- Upper seat of a compression spring that carries part of a mower deck's weight.
- The spring stands round a vertical post of 25 mm diameter. It is 36 mm outside, of 3.2 mm wire, and pushes upward with 17 to 235 N as the deck moves.
- The post's top is a flat shoulder, its edge chamfered by 1 mm, with an M12 stud, 22 mm long, above it. A lock nut, 14.4 mm high, holds the cap down on the shoulder and should engage fully.
- The cap comes off when the spring is changed.
- Open to rain and grass dust.
- 600 a year.

Two circles decide the diameter: the post's shoulder at 25 mm and the spring's outside at 36 mm. A flat ring of 38 mm covers the whole end coil with 1 mm to spare. The hole is 12.5 mm, an easy fit on the M12 stud, and leaves a ledge about 5 mm wide on the shoulder.

The spring pushes the cap up, off the shoulder, at a radius of about 16 mm, and the nut's face holds it down at about 8 mm, so 235 N acts on a lever of only 8 mm. Strength asks for almost nothing.

At 4 mm thick the ring is stiff under the nut, and 18 mm of stud remain above it for a nut of 14.4 mm. The coil needs no centring lip, as the post runs up inside it.

A plain ring like this is parted off from free-cutting bar, with its outer edges broken by 0.5 mm, then zinc plated against the weather.

CAD program (FreeCAD, mm):

```python
"""Spring cap."""

import FreeCAD as App
import Part
from FreeCAD import Vector

SLIP = {10: 10.5, 12: 12.5}  # holes of sleeves and pins
LEAD_IN = 0.5
SPRING_CAP = (38, 4)

outside = SPRING_CAP[0]
bore = SLIP[12]
length = SPRING_CAP[1]
edge = LEAD_IN

r = outside / 2
points = [(bore / 2, 0), (r - edge, 0), (r, edge), (r, length - edge), (r - edge, length), (bore / 2, length)]
profile = Part.Face(Part.makePolygon([Vector(x, 0, z) for x, z in [*points, points[0]]]))

result = profile.revolve(Vector(0, 0, 0), Vector(0, 0, 1), 360)
Part.show(result)
```
